The top of a snow robot ends at the rear in a cap that houses its emergency stop. Coordinates in mm: x right from the middle, y forward from midway along the tracks, z up from the ground. The cap stands on a rear cover whose top is at about z 297, with two 4.5 mm holes at (±75, -285) and, for the stop's screw boss and lead, holes of 9 mm at (0, -309) and 10 mm at (0, -278). Ahead, a battery lid ends at y -251.2 at its top and -250.8 at its foot, z 312; its sides are at x ±143, and its vaulted top is 364 high in the middle and 337 at the edges. The stop switch, 40 mm wide, stands at z 301 between y -316 and -260, with a screw at (0, -309) and a lead at (0, -278). Its red paddle, 56 mm wide, swings 15 degrees and must be free to the rear. People pull it by hand, in frost and sun; 3,000 caps a year.

The cap is a visible, curved cover that must carry a hand's pull. Injection-moulded ASA suits that: it keeps its colour in sunlight, and the posts come with the moulding. The walls are 3 mm.

The outside carries on the lid's vault and sides, leaves a seam that opens from 1 mm at the top to 2 mm at the lid's foot, as both edges have draft, and then falls to the tail with a bevel and 80 mm corners.

A pocket, 56 mm wide at its floor and open to the rear, takes the switch. Its sides open upward by 1 degree, which gives draft and keeps them off the paddle. Under the floor at z 301, a boss gives the switch's screw more thread, and a 9 mm hole passes the lead.

Two posts, over 40 mm long, reach down to the rear cover. Their holes are wide for the first 18 mm, so a 32 mm screw from below cuts its thread only near its tip and drives easily.

The part in CadQuery (millimetres):

```python
"""Tail cap."""

import math
import cadquery as cq

WALL = 3  # moulded covers
SEAM = 0.5  # between neighbouring covers at z 390; it opens downward
CLEAR = {3: 3.4, 4: 4.5, 5: 5.5, 6: 6.6, 8: 9, 10: 11}  # clearance holes, ISO 273
PILOT = {2.9: 2.3, 4.2: 3.3, 4.8: 3.8}  # holes for thread-forming screws
DECK_Y = (-251.5, 222)
SHELL_X, SHELL_CHAMFER, LID_Y = 143, 9, (-251.5, -60)
CROWN = [(-335, 331, 307), (-252, 364, 337), (-160, 386, 358), (-60, 399, 373), (95, 401, 382), (235, 395, 385)]  # y, middle, edge
TAIL_Y, TAIL_R, TAIL_SCREWS = -322, 80, [(x, -285) for x in (-75, 75)]
STOP_W = 56
STOP_FLOOR = 301
RAIL_X = 214
FASCIA_TOP = 297
FASCIA_DRAFT = 0.6


def rod(start, way, length, d, end_d):
    """A cone that ends in end_d."""
    return cq.Workplane(obj=cq.Solid.makeCone(d / 2, end_d / 2, length, cq.Vector(*start), cq.Vector(*way)))


def both(half):
    """A symmetric outline from its right half."""
    return [*half, *[(-x, y) for x, y in reversed(half)]]


def outline(points, inset=0.0, r=0.0):
    """A polygon's wire, moved in by inset, with rounded corners."""
    corners = [cq.Vector(x, y, 0) for x, y in points]
    if sum(a.cross(b).z for a, b in zip(corners, corners[1:] + corners[:1])) < 0:
        corners.reverse()
    moved = []
    for k, corner in enumerate(corners):
        a, b = (cq.Vector(0, 0, 1).cross(v.normalized()) for v in (corner - corners[k - 1], corners[(k + 1) % len(corners)] - corner))
        moved.append(corner + (a + b) * (inset / (1 + a.dot(b))))
    wire = cq.Wire.makePolygon(moved, close=True)
    return wire.fillet2D(r, wire.Vertices()) if r else wire


def drafted(z, points, height, lean, inset=0.0, r=0.0, start=0.0):
    """A prism from start to height above z whose sides lean in by so many degrees; its outline is true at z."""
    slope, grow = math.tan(math.radians(lean)), 1 / math.cos(math.radians(lean))
    wires = [
        outline(points, inset * grow + h * slope, r and max(r - h * slope, 1)).moved(cq.Location(cq.Vector(0, 0, z + h)))
        for h in (start, height)
    ]
    return cq.Workplane(obj=cq.Solid.makeLoft(wires, True))


def prism(x, points, depth):
    """A prism along x from an outline with y across and z up."""
    return cq.Workplane("YZ", origin=(x, 0, 0)).polyline(points).close().extrude(depth)


def boss(mouth, way, length, d, lean=0.7):
    """A post with draft that thickens away from its mouth."""
    return rod(mouth, way, length, d, d + 2 * length * math.tan(math.radians(lean)))


def crown(drop=0.0):
    """All that lies under the vaulted top, lowered by drop."""
    wires, edge, wide = [], SHELL_X - SHELL_CHAMFER, 160
    for k, (y, middle, side) in enumerate(CROWN):
        before, after = CROWN[max(k - 1, 0)], CROWN[min(k + 1, len(CROWN) - 1)]
        slope = (after[1] - before[1]) / (after[0] - before[0])
        middle, side = middle - drop * math.hypot(1, slope), side - drop * math.hypot(1, slope, 0.35)
        rim = middle - (middle - side) * (wide / edge) ** 2 * 1.02
        wires.append(
            cq.Workplane("XZ", origin=(0, y, 0))
            .moveTo(-wide, rim)
            .threePointArc((0, middle), (wide, rim))
            .lineTo(wide, 260)
            .lineTo(-wide, 260)
            .close()
            .val()
        )
    return cq.Workplane(obj=cq.Solid.makeLoft(wires))


def top_plan(inset=0.0):
    """The upright sides of the top, and the bevel that runs along them."""
    walls = drafted(320, both([(SHELL_X, DECK_Y[1] + 100), (SHELL_X, TAIL_Y)]), 100, 1, inset, TAIL_R - inset, start=-45)
    wires = [
        outline(both([(SHELL_X + 15, 250), (SHELL_X + 15, side - SHELL_CHAMFER - 15.5), (SHELL_X - 65, side + 55.5)]), inset)
        .moved(cq.Location(cq.Plane.named("XZ", (0, y, 0))))
        for y, _, side in CROWN
    ]
    return walls.intersect(cq.Workplane(obj=cq.Solid.makeLoft(wires)))


def lengthwise(y0, y1):
    """The part of the top between two seams, which open downward by their draft."""
    slope = math.tan(math.radians(0.55))
    return prism(-200, [(y0 + 110 * slope, 280), (y1 - 110 * slope, 280), (y1 + 25 * slope, 415), (y0 - 25 * slope, 415)], 400)


POST_RELIEF = 18  # a long post's hole is wider at its mouth


def post_hole(x, y, z, room):
    """The cored hole for a screw in a long post; it runs up to the wall."""
    pilot = rod((x, y, z), (0, 0, 1), 60, PILOT[4.2] + 0.55, PILOT[4.2] - 0.55).intersect(room)
    return pilot.union(rod((x, y, z), (0, 0, 1), POST_RELIEF, CLEAR[4] + 0.35, CLEAR[4]))


def tail_form(inset=0.0):
    bevel = drafted(327, both([(SHELL_X + 5, 100), (SHELL_X + 5, TAIL_Y - 2)]), 60, 38, inset, TAIL_R + 3 - inset, start=-45)  # the bevel round the tail
    stop = drafted(STOP_FLOOR, both([(STOP_W / 2, -257.5), (STOP_W / 2, -350)]), 90, -1, -inset, start=-inset)
    return top_plan(inset).intersect(crown(inset)).intersect(bevel).cut(stop)


STOP_SCREW, STOP_PORT = (0, -309), (0, -278)


def fascia_top(y):
    return FASCIA[0][1] + (y - RAIL_TAIL[1][1]) * math.tan(math.radians(FASCIA_DRAFT))


def below_fascia_top():
    return prism(-200, [(-400, 200), (-400, fascia_top(-400)), (-200, fascia_top(-200)), (-200, 200)], 400)


RAIL_TAIL = ((141, -273), (RAIL_X, -222))  # the line on which a side rail meets the fascia, which is the rear cover
FASCIA = [(RAIL_X + 0.5, FASCIA_TOP + 0.8), (RAIL_X + 0.5, 258), (168, 238), (149, 216), (143, 164), (132, 158), (102, 106), (92, 101)]

cap = tail_form().cut(tail_form(WALL))

# posts that hang from the top
post_room = tail_form(WALL / 2)
for x, y in TAIL_SCREWS:
    z = FASCIA_TOP - 1
    cap = cap.union(boss((x, y, z), (0, 0, 1), 410 - z, 8.4).intersect(post_room))

cap = (
    cap.intersect(lengthwise(-360, LID_Y[0] - SEAM))
    .cut(below_fascia_top())
    .union(boss((*STOP_SCREW, STOP_FLOOR - 10), (0, 0, 1), 8, 8))
)

hole_room = tail_form(WALL + 0.3)
for x, y in TAIL_SCREWS:
    cap = cap.cut(post_hole(x, y, FASCIA_TOP - 1, hole_room))

# moulded holes, which narrow with their draft
for p, d in ((STOP_SCREW, PILOT[4.2] + 0.1), (STOP_PORT, 9)):
    cap = cap.cut(rod((*p, STOP_FLOOR), (0, 0, -1), 11, d, d - 0.02 * 11))

result = cap
```
